A lens's speed ring clicks into ten settings. A sprung ball does this, and needs a holder standing on the mechanism plate.

Heights are measured forward from the plate's face.

- Plate: 2.5 mm thick, with a 1.98 mm hole.
- Speed ring: rear face at 8.15 mm, with 1.4 mm click holes passing over the post.
- Ball: 2 mm diameter. Seated in a click hole, its centre is 0.71 mm behind the ring's face.
- Spring: 1.9 mm outside diameter, 3.5 mm long when fitted. Its end meets the ball 0.76 mm behind the ball's centre. Force about 3 to 4 N.
- The ring pushes the ball sideways with about the same force at each click.
- The case wall is 2.5 mm from the hole's centre.
- Quantity needed: 400 a year.

The holder must guide the ball sideways as well as contain the spring. It rises to 7.95 mm, 0.2 mm short of the ring. The seated ball's centre is at 7.44 mm, so the bore still surrounds its widest part when the ring pushes it.

The blind bore is 2.1 mm, for 0.05 mm round the ball. Its floor lies at 3.18 mm: ball centre, less 0.76 mm, less the 3.5 mm spring.

The body is 3.8 mm across, which leaves a 0.85 mm wall and 0.6 mm to the case. A 2 mm stub, 2.4 mm long with a bevelled tip, is pressed into the 1.98 mm hole. A side force of 4 N at 7.4 mm gives 30 N mm, or about 38 MPa in the stub, which is low for brass.

It is turned from C360 bar and tumbled.

CAD program (CadQuery, mm):

```python
"""Click post."""

from math import sqrt
import cadquery as cq

GAP = 0.05
DECK = 19.5
TOP = 27.6
BALL_D = 2
BALL_SEAT = 0.76
CLICK_L = 3.5
CLICK_HOLE = 1.4
SPEED_BALL_STANDS = sqrt(BALL_D ** 2 - CLICK_HOLE ** 2) / 2
SPEED_Z = TOP + GAP


def turned(*points):
    """Revolves a half section, given as (r, z)."""
    return cq.Workplane("XZ").polyline(points).close().revolve(360, (0, 0), (0, 1))


top = SPEED_Z - 0.2 - DECK
floor = SPEED_Z - SPEED_BALL_STANDS - BALL_SEAT - CLICK_L - DECK
post = turned((0, -2.4), (0.85, -2.4), (1, -2.25), (1, 0), (1.9, 0), (1.9, top), (BALL_D / 2 + GAP, top), (BALL_D / 2 + GAP, floor), (0, floor))

result = post
```
